This ring fixes a vacuum gauge's electronics unit to its steel sensor and earths the sensor. Heights are from its underside; angles are seen from above.
- Sensor, entering from below: 29.95 mm, with a shoulder at 19 mm as the stop; above that a 28 mm lip up to 24.5 mm.
- Chassis: a 4 mm plate lying at 20.5 mm, with a 30.8 mm hole. M2.5 screws come down through it at 0, 30, 150, 180, 210 and 330 degrees on a 37 mm circle.
- Socket, on the chassis: a 30.6 mm recess, 1.3 mm deep, to be centred.
- Bottom cap: M2.5 screws from below at 30 and 210 degrees, same circle.
- Guide pin: 2 x 6 mm dowel at 90 degrees, height 10.25 mm, standing 0.75 mm into the bore.
- Lock screw: M5 at 180 degrees, height 5 mm, 1.6 kN.
- Side load: 150 N at 110 mm.
- Room: 44 mm diameter.
- 2,000 a year.

The ring guides, stops and locks the unit, so its bore and stop are turned in one chucking. The 30 mm bore has 0.05 mm of play on the sensor and holds it against tilting over 19 mm. There it steps in to 28.5 mm, which makes the stop and still clears the sensor's lip. The stop is estimated at 136 MPa under the lock screw's pull, and I allow 0.6 of yield, 165.

At 43 mm outside, the wall is 6.5 mm. That leaves at least 1.7 mm round the M2.5 threads and gives the lock screw eight turns: 1,600 N / (π x 5 x 6.5 mm²) = 16 MPa in shear.

A turned waist, 40.5 mm across, sets the guide pin: pressed flush with its floor, the 6 mm dowel stands 0.75 mm into the bore. A thin collar, 30.5 mm outside, rises through the chassis and enters the socket's recess by 1 mm.

The material is 6061-T6, left bare because an anodised surface would insulate the sensor from earth.

CAD program (build123d, mm):

```python
"""Sleeve."""

from math import cos, radians, sin
from build123d import *

UNIT_Z = 41
CHAMBER_H = 26
LIP_H = 5.5
LOCK_H = 6.5
RIM_Z = UNIT_Z + CHAMBER_H
BOTTOM_WALL = 1.5
SLEEVE_D = 43
SLEEVE_BORE = 30
SLEEVE_SCREW_R = 18.5
SLEEVE_THREAD = 2.5
SLEEVE_SCREW_ANGLE, SLEEVE_TAP, SLEEVE_DRILL, SLEEVE_CORE = 30, 7.5, 8.5, 2.05
COLLAR_D = 30.5
COLLAR_BORE = 28.5
COLLAR_H = 5
LOCK_D = 5
GUIDE_D, GUIDE_L, GUIDE_PROUD, WAIST_W = 2, 6, 0.75, 3.5  # the guide pin is pressed flush with the floor of a waist
CHASSIS_T = 4
SLEEVE_Z = UNIT_Z + BOTTOM_WALL
SLEEVE_H = CHAMBER_H - BOTTOM_WALL - CHASSIS_T
STOP_H, WAIST_D = RIM_Z - LIP_H - SLEEVE_Z, SLEEVE_BORE + 2 * (GUIDE_L - GUIDE_PROUD)
UP = (Align.CENTER, Align.CENTER, Align.MIN)
SIDES = (-1, 1)


def on_circle(radius, count, start=0):
    return [(radius * cos(a), radius * sin(a)) for a in (radians(start + 360 * k / count) for k in range(count))]


SLEEVE_SCREWS, SOCKET_SCREWS = [at for s in SIDES for at in on_circle(SLEEVE_SCREW_R, 2, s * SLEEVE_SCREW_ANGLE)], on_circle(SLEEVE_SCREW_R, 2)
BOTTOM_SCREWS = SLEEVE_SCREWS[:2]  # seen from below

with BuildPart() as sleeve:
    Cylinder(SLEEVE_D / 2, SLEEVE_H, align=UP)
    with Locations((0, 0, SLEEVE_H / 2)):
        Cylinder(SLEEVE_D, WAIST_W, mode=Mode.SUBTRACT)
        Cylinder(WAIST_D / 2, WAIST_W)
    Cylinder(COLLAR_D / 2, SLEEVE_H + COLLAR_H, align=UP)
    Hole(COLLAR_BORE / 2)
    Cylinder(SLEEVE_BORE / 2, STOP_H, align=UP, mode=Mode.SUBTRACT)
    chamfer(sleeve.edges().filter_by(GeomType.CIRCLE).group_by(Axis.Z)[0], 0.5)
    for face, places in ((Plane.XY.rotated((180, 0, 0)), BOTTOM_SCREWS), (Plane.XY.offset(SLEEVE_H), SLEEVE_SCREWS + SOCKET_SCREWS)):
        with Locations(face), Locations(*places):
            CounterBoreHole(SLEEVE_CORE / 2, SLEEVE_THREAD / 2, SLEEVE_TAP, SLEEVE_DRILL)
    with Locations(Plane((0, 0, LOCK_H - BOTTOM_WALL), z_dir=(-1, 0, 0))):
        Cylinder(LOCK_D / 2, SLEEVE_D, align=UP, mode=Mode.SUBTRACT)
    with Locations(Plane((0, 0, SLEEVE_H / 2), z_dir=(0, 1, 0))):
        Cylinder(GUIDE_D / 2, SLEEVE_D, align=UP, mode=Mode.SUBTRACT)

result = sleeve.part
```
